Each equipment bay in our robot is reached through a hatch in a 1.5 mm sheet deck. I need the cross member that supports deck and hatch along one end of the opening.

It spans between two steel rails of a welded frame, whose inner faces are 400 mm apart, with its top flush under the deck. The opening begins at the member's edge, and the hatch laps the deck by up to 22 mm from there. Worst load: the deck's full 1,000 N payload standing on the middle of one member.

The frame is welded, then washed and powder coated, and works in wet air. Yearly need: 200.

This is a short beam with a flat top. A 30 × 20 × 2 mm S235 tube, laid flat and sawn square to 400 mm, fits between the rails and is welded to them. Its 30 mm width backs the whole 22 mm hatch lap with 8 mm to spare.

With 1,000 N in the middle and the ends taken as merely propped, the moment is 1,000 × 0.4 / 4 = 100 N m. The section modulus is about 1,000 mm³, so the stress is about 100 MPa, well under the steel's 235 MPa. The welded ends reduce it further.

Both ends are closed by the rails. One 5.5 mm hole in the underside, 25 mm from each end, lets hot air out during welding and lets wash water drain before coating.

The model, in CadQuery:

```python
"""Deck bearer. Carries the deck and a hatch at each end of a bay."""

import cadquery as cq

DECK_BEARER = (30, 20)
TUBE, WALL, TUBE_CORNER = 40, 2, 4
RAIL_Y = 220
BETWEEN_RAILS = RAIL_Y - TUBE / 2
VENT = 5.5
BOTH = (-1, 1)


def hollow_section(width, height, wall, length):
    outside = cq.Workplane("XY").box(width, length, height).edges("|Y").fillet(TUBE_CORNER)
    inside = (
        cq.Workplane("XY")
        .box(width - 2 * wall, length, height - 2 * wall)
        .edges("|Y")
        .fillet(TUBE_CORNER - wall)
    )
    return outside.cut(inside)


vents = (
    cq.Workplane("XY", origin=(0, 0, -DECK_BEARER[1] / 2))
    .pushPoints([(0, s * (BETWEEN_RAILS - 25)) for s in BOTH])
    .circle(VENT / 2)
    .extrude(WALL)
)

bearer = hollow_section(*DECK_BEARER, WALL, 2 * BETWEEN_RAILS).cut(vents)

result = bearer
```
